Each handrail post of our treadmill stands on a plate beside the belt. Your part carries that plate out from the treadmill's frame.

Measure from the outer face of the frame's upright steel pad, which is where your part starts:
- The post's plate lies level on top, and reaches back over the pad, whose upper edge is level with your part's top. Four M8 screws come down through it, in rows 17 and 112 mm out from the pad, 62 mm to either side of the middle.
- The post stands 82 mm out.
- A plastic cover leaves 160 mm of room outward. Its inside is closed once the machine is built, so no nut can be held from below.

A person may push the rail with 700 N in any direction, up to 1,060 mm above the plate's underside. Count all of it on one post: 740 N m.

Indoors; 240 a year.

A push along the treadmill twists this bracket, and a push across bends it. A closed box section is good at both, so I saw it from 150 x 50 x 5 mm mild-steel tube, 145 mm long, and weld its end to the pad. Along the top the pad leaves no ledge and the post's plate covers the seam, so that edge is bevelled and its weld ground flush.

- Bending: 740 N m / 32,600 mm³ = 23 MPa.
- Twist: 740 N m / (2 x 6,525 mm² x 5 mm) = 11 MPa.

The width lets the screws stand 124 mm apart, and the length puts the outer row 33 mm inside the free end. No spanner reaches the inside, so the top wall has four 6.8 mm holes, drilled in a jig and tapped M8. Rivet nuts need 11 mm holes, and can't seat squarely here: the holes' middles lie 8 mm from the side walls' inner faces, and such a tube is rounded inside by about 5 mm, so the rounding reaches 2.5 mm into holes of that size. Tapped threads need no seat inside. The bottom wall stays whole.

The screws govern the wall. A push across pulls the two in one row with about 740 / 0.095 / 2 = 3.9 kN each, which is why it is 5 mm thick. Threads tapped in it shear with about 3,900 N / (0.75 x π x 8 mm x 5 mm) = 41 MPa.

The part in CadQuery (millimetres):

```python
"""Post bracket. y runs outward from the middle of the treadmill, so the pad's outer face lies at y = 303; the top is at z = 0."""

import cadquery as cq

BOTH = (1, -1)
M8_DRILL = 6.8  # the holes are drawn as drilled, and then tapped M8
SIDE_Y, SIDE_T = 280, 8
BRACKET_W = 150
BRACKET_H = 50
BRACKET_L = 160
POST_PLATE = (685, 370)
POST_SCREWS = [(i * 62, y) for i in BOTH for y in (-50, 45)]


def prism(w, h, r, start, end):
    """A bar along y with rounded edges, h wide and w high, centred on the bracket's section."""
    return (
        cq.Workplane("ZX", origin=(0, start, -BRACKET_H / 2))
        .rect(w, h)
        .extrude(end - start)
        .edges("|Y")
        .fillet(r)
    )


POST_PAD_T = 15
BRACKET_ROOT = SIDE_Y + SIDE_T
points = [(x, POST_PLATE[1] + y) for x, y in POST_SCREWS]
diameter = M8_DRILL
depth = 5
root = BRACKET_ROOT + POST_PAD_T

bracket = prism(BRACKET_H, BRACKET_W, 7, root, BRACKET_ROOT + BRACKET_L)
bracket = bracket.cut(prism(BRACKET_H - 10, BRACKET_W - 10, 2, root, BRACKET_ROOT + BRACKET_L))
holes = cq.Workplane("XY").pushPoints(points).circle(diameter / 2).extrude(-depth)

result = bracket.cut(holes)
```
